Behind the key opening of a car door lock, a flap keeps dust out. The key pushes it inward; a spring closes it. It needn't seal.

Measured from the hinge pin's axis:

- Pin: 1 mm across, 12 mm long, fixed in the lock's core.
- Cover: its inside face lies 0.85 mm in front of the axis. The opening is 8.4 mm wide, parallel to the pin, and spans 1.5 to 4.9 mm from it.
- Pocket in the core: 9.6 mm wide, ending 5.6 mm from the axis on the opening's side and 1.1 mm on the other. Its floor lies 5.75 mm behind the axis.
- Spring: a coil on the pin, 1.6 mm across and 4.2 mm long, in the middle; one leg presses on the flap.
- Swing: at least 81°, to lie on the key.
- Wet, with frost and grit.

Quantity: 200,000 a year.

A thin flap with its own hinge can be stamped and curled from one strip, with nothing to join. Stainless 304, 0.3 mm thick, stands the wet.

The flap is 9 mm wide and 5.3 mm long from the pin's axis. It overlaps the opening by 0.3 mm at each end and 0.4 mm at its free edge, and still clears the pocket by 0.3 mm at those three edges. As it swings inward, its free edge reaches at most 5.37 mm behind the axis, 0.38 mm short of the pocket's floor.

The knuckles are curled 270° to an inside radius of 0.55 mm, which leaves 0.05 mm round the pin. Their outside radius is 0.85 mm, so the flap lies flat on the cover when shut and the curl clears the 1.1 mm to the pocket's wall.

A gap 4.6 mm wide between the two knuckles takes the coil. It runs only 1.3 mm in from the axis, short of the opening's edge at 1.5 mm, so it leaves no hole for dust.

The part in OpenSCAD (millimetres):

```openscad
// Shutter. Its outside face lies on z = 0, against the cover, and z points into the lock.
//
// The pin's axis runs along x, at y = 0 and z = 0.85; the flap extends to -y.

$fn = 96;

// a dust flap, no seal
FLAP_T = 0.3;
FLAP_W = 9;
FLAP_L = 5.3;

KNUCKLE_R = 0.55;
KNUCKLE_ANGLE = 270;
GAP_W = 4.6;
GAP_L = 1.3;

eps = 0.01;

function arc(r, start, end) =
    let (n = ceil($fn * abs(end - start) / 360))
    [for (i = [0:n]) let (a = start + (end - start) * i / n) r * [cos(a), sin(a)]];

// A part of a ring between two angles.
module sector(inner, outer, start, end) {
    polygon(concat(arc(outer, start, end), arc(inner, end, start)));
}

// Side view: y to the right, z up.
module profile() {
    // flap
    translate([-FLAP_L, 0])
        square([FLAP_L, FLAP_T]);

    // knuckle
    translate([0, KNUCKLE_R + FLAP_T])
        sector(KNUCKLE_R, KNUCKLE_R + FLAP_T, -90, KNUCKLE_ANGLE - 90);
}

// gap for the spring
module gap() {
    translate([0, 0, -eps])
        linear_extrude(2 * (KNUCKLE_R + FLAP_T) + 2 * eps)
            offset(r = FLAP_T)
                square([GAP_W - 2 * FLAP_T, 2 * GAP_L - 2 * FLAP_T], center = true);
}

difference() {
    rotate([90, 0, 90])
        linear_extrude(FLAP_W, center = true)
            profile();
    gap();
}
```
